Background: a linkage frame stands on a flat base plate that bridges two gate tubes. The plate is only 5 mm thick and would sag; this part stiffens its rear edge.

- Plate: stainless, 690 mm wide and 255 mm deep at the middle. It is bolted to the tubes at x = ±315 mm. Notches in its front edge leave it only 138 mm deep from x = ±150 to ±285 mm. Between the tubes it also lies on a cross tube of the gate, 149 mm ahead of its rear edge.
- The frame's rear uprights stand from x = ±92 to ±122 mm, with their backs 84 mm ahead of the plate's rear edge.
- Gussets leave free only the first 40 mm from that edge.
- Load through the uprights: about 750 N downward in all, from 38 kg and a 370 N push.
- Wet, with ammonia, and hosed down.
- 100 a year.

Depth stiffens a plate far better than thickness, so I put a 30 × 30 × 2 box section on it. Its second moment of area is 29,400 mm⁴, about ten times that of the plate. It fits the free strip, from 3 to 33 mm ahead of the rear edge.

If the sill carried everything alone, each upright's 375 N at 208 mm from the bolts would give 78 N m, and 78,000 / 1961 mm³ is 40 MPa. That is low for 304. But the sill ends 115 mm short of the bolts, and from there the bare plate carries the load. Without the cross tube's help, 375 N × 115 mm puts 43 N m on its 138 × 5 mm section at the sill's end, and 43,100 / 575 mm³ is 75 MPa. That is nearly twice the stress in the sill, yet far below the yield strength of 304, about 210 MPa.

At 400 mm long it runs 78 mm past the uprights on each side, so their load enters well inside its ends. The material matches the plate, to which it is welded, and is then passivated. It is sawn stock, with a 10 mm hole in the rear wall at 153 mm to each side of the middle.

CAD program (CadQuery, mm):

```python
"""Sill. The origin is the middle of the tube, 18 mm ahead of the plate's rear edge and 15 mm above the plate; x runs along the sill, y forward, z up."""

import cadquery as cq

BOTH = (-1, 1)

VENT = 10
SILL = 30
SILL_WALL = 2
SILL_HALF = 200
SILL_HOLE_X = 153

bore = (
    cq.Workplane("XY")
    .box(2 * SILL_HALF, SILL - 2 * SILL_WALL, SILL - 2 * SILL_WALL)
    .edges("|X")
    .fillet(1)
)

vents = (
    cq.Workplane("XZ", origin=(0, -SILL / 2 - 1, 0))
    .pushPoints([(side * SILL_HOLE_X, 0) for side in BOTH])
    .circle(VENT / 2)
    .extrude(-6)
)

result = (
    cq.Workplane("XY")
    .box(2 * SILL_HALF, SILL, SILL)
    .edges("|X")
    .fillet(SILL_WALL + 1)
    .cut(bore)
    .cut(vents)
)
```
